- Covers the top of a chain drive where it runs round the motor's sprocket.
- Datum: the motor shaft's axis, which is level.
- Sprocket and chain turn within a 41 mm radius.
- Below is a guard box. The undersides of its top plates lie 54.9 mm under the axis, and the opening between them reaches 80 mm to each side.
- Flat plates close the cover at front and rear, 66.1 mm apart; both are cut to follow its outline.
- The cover comes off with the front plate.
- No finger may reach the chain; people may lean on it.
- 40 a year, in an oily shop.

The cover only has to bridge a 160 mm opening and pass over the sprocket, so one strip bent into an arch does it. I roll it from 1.9 mm DC01 to an 80 mm outer radius about the shaft, with straight legs down to the undersides of the box's top plates. The legs then fill the opening with no step or gap at the joint.

Inside, 37 mm stays free round the chain, enough for a slack chain to whip without touching. An arch is also stiffer under a leaning hand than a flat lid of the same sheet, and it has no corner seams to weld.

The strip is 66.1 mm wide, which fills the space between the two plates. It is welded to the front plate and only butts against the rear one, so both come away together for work on the chain.

CAD program (FreeCAD, mm):

```python
"""Guard hood.

The motor shaft's axis runs along z through (MOTOR_Y, MOTOR_Z); y is up, and z = 0 is the rear plate's inner face.
"""

import FreeCAD as App
import Part
from FreeCAD import Vector

T2 = 1.9
UP = Vector(0, 0, 1)
MOTOR_Y = 1462
MOTOR_Z = 1438
GUARD_X = 872
GUARD_Z = (890, 1385)
HOOD_R = 80
HOOD_X = 804

bottom = GUARD_Z[1] - T2
inner_r = HOOD_R - T2

# Outer side, from the lower right over the top to the lower left
p1 = Vector(MOTOR_Y + HOOD_R, bottom, 0)
p2 = Vector(MOTOR_Y + HOOD_R, MOTOR_Z, 0)
outer_top = Vector(MOTOR_Y, MOTOR_Z + HOOD_R, 0)
p3 = Vector(MOTOR_Y - HOOD_R, MOTOR_Z, 0)
p4 = Vector(MOTOR_Y - HOOD_R, bottom, 0)

# Inner side, back to the lower right
p5 = Vector(MOTOR_Y - inner_r, bottom, 0)
p6 = Vector(MOTOR_Y - inner_r, MOTOR_Z, 0)
inner_top = Vector(MOTOR_Y, MOTOR_Z + inner_r, 0)
p7 = Vector(MOTOR_Y + inner_r, MOTOR_Z, 0)
p8 = Vector(MOTOR_Y + inner_r, bottom, 0)

profile = Part.Wire([
    Part.LineSegment(p1, p2).toShape(),
    Part.Arc(p2, outer_top, p3).toShape(),
    Part.LineSegment(p3, p4).toShape(),
    Part.LineSegment(p4, p5).toShape(),
    Part.LineSegment(p5, p6).toShape(),
    Part.Arc(p6, inner_top, p7).toShape(),
    Part.LineSegment(p7, p8).toShape(),
    Part.LineSegment(p8, p1).toShape(),
])

result = Part.Face(profile).extrude(UP * (GUARD_X - T2 - HOOD_X))
Part.show(result)
```
